Please design the post that a hook lever grips to hold a drone's arm open. Wear and tolerances change how tightly the hook pulls, so the post must also let a mechanic shift the gripping point by at least 1 mm in all, with a spanner, and then fix it.

Measured from the frame's side face: the hook is an 8 mm plate that starts 0.5 mm off the face, and its seat takes a 14 mm round. A shoulder screw, 10 mm in diameter with a 16 mm head, stands square to the face. 13 mm of its shoulder is exposed, and it can still be drawn up slightly.

The hook pulls sideways with 1.2 kN and slides on under grease at every folding. Rain, dust and spray residue reach it. Quantity: 4,000 a year.

An eccentric does both jobs in one piece. The collar is 14 mm across, to fit the hook's seat, and its 10 mm bore sits 0.6 mm off centre. Half a turn moves the gripping point by 1.2 mm, and the thinnest wall is still 7 − 5 − 0.6 = 1.4 mm.

The collar is 9 mm long, so the 8 mm hook runs with 0.5 mm free on each side. Above it, a 4 mm hexagon, 17 mm across flats, takes the spanner and gives the 16 mm screw head a nearly full seat. Together they fill the 13 mm of shoulder, and tightening the screw clamps the setting.

I turn it from hexagon bar, which leaves the spanner flats as bought, and ream the bore off centre in a jig. The steel is stainless 420 hardened to 50 HRC, because the hook rubs along one line under load.

The model, in FreeCAD:

```python
"""Latch catch."""

import FreeCAD as App
import Part
from FreeCAD import Vector
from math import cos, radians, sin

LATCH_PIN_D = 10
CATCH_D = 14
CATCH_L = 9
CATCH_KEY = 17
CATCH_HEAD = 4
CATCH_THROW = 0.6


def polar(radius, count, start=0):
    return [(radius * cos(radians(start + 360 * k / count)), radius * sin(radians(start + 360 * k / count))) for k in range(count)]


def hexagon(across):
    return polar(across / 2 / cos(radians(30)), 6)


def make_latch_catch():
    """An eccentric. A spanner turns it until the joint is drawn up with 1.2 kN, and the greased hook shuts with 90 to 130 N under the palm; its screw then clamps it."""
    post = Part.makeCylinder(CATCH_D / 2, CATCH_L)
    corners = [Vector(x, y, CATCH_L) for x, y in hexagon(CATCH_KEY)]
    head = Part.Face(Part.makePolygon(corners + corners[:1])).extrude(Vector(0, 0, CATCH_HEAD))
    bore = Part.makeCylinder(LATCH_PIN_D / 2, CATCH_L + CATCH_HEAD + 2, Vector(0, CATCH_THROW, -1))
    return post.fuse(head).removeSplitter().cut(bore)


result = make_latch_catch()
Part.show(result)
```
